Welded to the end of a stone lifter's steel frame, this plate carries one pivot of the steering handle and locks the handle at four angles. Seen from outside, with the pivot axis as datum, the frame's end is a channel of 5 mm wall reaching from 32 mm left to 44 mm right and from 12 mm below to 13 mm above; an M10 screw, tightened to 30 N·m, reaches 9.7 mm past the plate's outer face, and an 8 mm spring pin, 34 mm from the axis, reaches 7 mm past it, the last 1 mm tapered, at 195, 220, 245 and 270 degrees counter-clockwise from the right-hand horizontal. A 200 N push at 668 mm puts 134 N·m on the lock; the lifter works outdoors, another part lies 56 mm below the axis, and 300 plates are needed a year.

The lock takes 134 N·m at 34 mm, so the pin presses with 3.9 kN. Over 6 mm of full diameter that is 3,900 / (8 × 6) = 81 MPa on the hole's wall, which mild steel S235 carries, and S235 welds readily to the frame.

I make the plate 10 mm thick, so that the pivot screw has thread over its whole 9.7 mm reach. The outline is a plain disc. The channel's farthest corner lies 45.9 mm from the axis, so a 92 mm disc just covers it. That also leaves 7.9 mm of steel outside the index holes and 6.6 mm between neighbours.

The disc is laser-cut and welded on bare. Welding would pull finished holes out of place, so the pivot is tapped and the four holes are reamed to 8.1 mm in a jig afterwards. The powder coat comes last, with the thread and the holes plugged: a coat of 0.06 mm on the wall would narrow the holes to 7.98 mm and keep the pin out. The 0.1 mm of play lets the pin drop in by its spring.

The part in CadQuery (millimetres):

```python
"""Index plate."""

import math

import cadquery as cq

ARM_ANGLE = 40
SECTOR_R = 46
SECTOR_T = 10
INDEX_R = 34
INDEX_HOLE = 8.1
SETTINGS = (-25, 0, 25, 50)  # degrees above the working angle; the last stows the handle when off the hook

index_angles = [math.radians(180 + ARM_ANGLE + a) for a in SETTINGS]

plate = (
    cq.Workplane("XY")
    .circle(SECTOR_R)
    .extrude(SECTOR_T)
    .faces(">Z")
    .workplane()
    .hole(10)
    .pushPoints([(INDEX_R * math.cos(a), INDEX_R * math.sin(a)) for a in index_angles])
    .hole(INDEX_HOLE)
)

result = plate
```
